- Job: hold the foot of a conduit and a laser fibre on a cabinet's roof, and stay in place with them when the cabinet's cover is taken away.
- Datum: the robot's turning axis; x across the track, y along it.
- Two upright frames, 12 mm thick, stand at y -188 and +122. Each has M6 threads in its top edge at x 450 and 540.
- The cover's side wall has its inner face at x 570.
- The cover's roof, 2 mm thick, lies on the same frames and is cut out for this part from x 424 to the side wall, between y -201 and +135. Between y -114 and +114 the cut-out runs on to the roof's inner edge at x 224, so that the cover, lifted over the plate's screws, draws off outward past the lines.
- The conduit's flange centres on x 518, y -12. It passes lines through 56 mm and has four M5 screws on a 70 mm square.
- The fibre, 9 mm thick, passes at x 548, y -74 in a slit grommet for a 20 mm hole. Its plug is too large for that hole and cannot be taken off.
- Load: about 2 kg.
- 60 a year, indoors.

The awkward point is the fibre: its plug will not go through its own grommet. So the plug comes up through the conduit's 56 mm hole, and a 10 mm slot leads from there to the 20 mm hole. The fibre slides along it, and the slit grommet closes round it.

The rest is a flat 2 mm DC01 sheet, laser-cut and powder coated. It is 334 mm long, so it covers both frames and leaves 6 mm beyond each. Its outer edge stops 0.5 mm short of the cover's wall. Four 6.6 mm holes take the screws into the frames.

The conduit's four screws go into clinch nuts, because nobody can hold a loose nut under the roof. With 20 N near the middle of the 310 mm span, the strip left beside the large hole sees about 26 MPa, so a folded edge is not needed.

CAD program (FreeCAD, mm):

```python
"""Conduit plate."""

import math
import FreeCAD as App
import Part
from FreeCAD import Vector

CLEAR = {3: 3.4, 4: 4.5, 5: 5.5, 6: 6.6, 8: 9, 10: 11, 12: 13.5, 16: 17.5, 20: 22}
CLINCH_HOLE = 6.4
SHEET = 2
CABINET_RIGHT = 572
CABINET_TOP = 674
FRAME_YS = (-188, 122, 520, 820)
CONDUIT_PLATE = (425, FRAME_YS[0] - 12, FRAME_YS[1] + 12)     # it stays on the frames, with the lines, when the cabinet is drawn off: from x, near, far
PLATE_TOP_BOLTS = [Vector(x, y, CABINET_TOP) for y in FRAME_YS[:2] for x in (450, 540)]
CONDUIT_HOLE = 56
CONDUIT_START, FIBRE_START = Vector(518, -12, CABINET_TOP), Vector(548, -74, CABINET_TOP)
CONDUIT_BOLTS = [CONDUIT_START + Vector(x, y, 0) for x in (-35, 35) for y in (-35, 35)]
BUSH_HOLE = 20
FIBRE_SLOT = 10


def hole(d, point):
    """A cutter through the sheet, down from a point on its top."""
    return Part.makeCylinder(d / 2, SHEET, point - Vector(0, 0, SHEET))


def make_conduit_plate():
    (left, near, far), way = CONDUIT_PLATE, CONDUIT_START - FIBRE_START
    right = CABINET_RIGHT - SHEET - 0.5
    plate = Part.makeBox(right - left, far - near, SHEET, Vector(left, near, CABINET_TOP - SHEET))
    corners = [e for e in plate.Edges if e.BoundBox.ZLength > SHEET / 2]
    plate = plate.makeFillet(2, corners)

    cutters = [hole(CONDUIT_HOLE, CONDUIT_START), hole(BUSH_HOLE, FIBRE_START)]
    # the fibre's plug comes up through the conduit's hole, and the fibre slides along this slot into its grommet
    slot = Part.makeBox(way.Length, FIBRE_SLOT, SHEET, Vector(0, -FIBRE_SLOT / 2, -SHEET))
    angle = math.degrees(math.atan2(way.y, way.x))
    slot.Placement = App.Placement(FIBRE_START, App.Rotation(Vector(0, 0, 1), angle))
    cutters.append(slot)
    cutters += [hole(CLINCH_HOLE, p) for p in CONDUIT_BOLTS]
    cutters += [hole(CLEAR[6], p) for p in PLATE_TOP_BOLTS]

    for cutter in cutters:
        plate = plate.cut(cutter)
    return plate.removeSplitter()


result = make_conduit_plate()
Part.show(result)
```
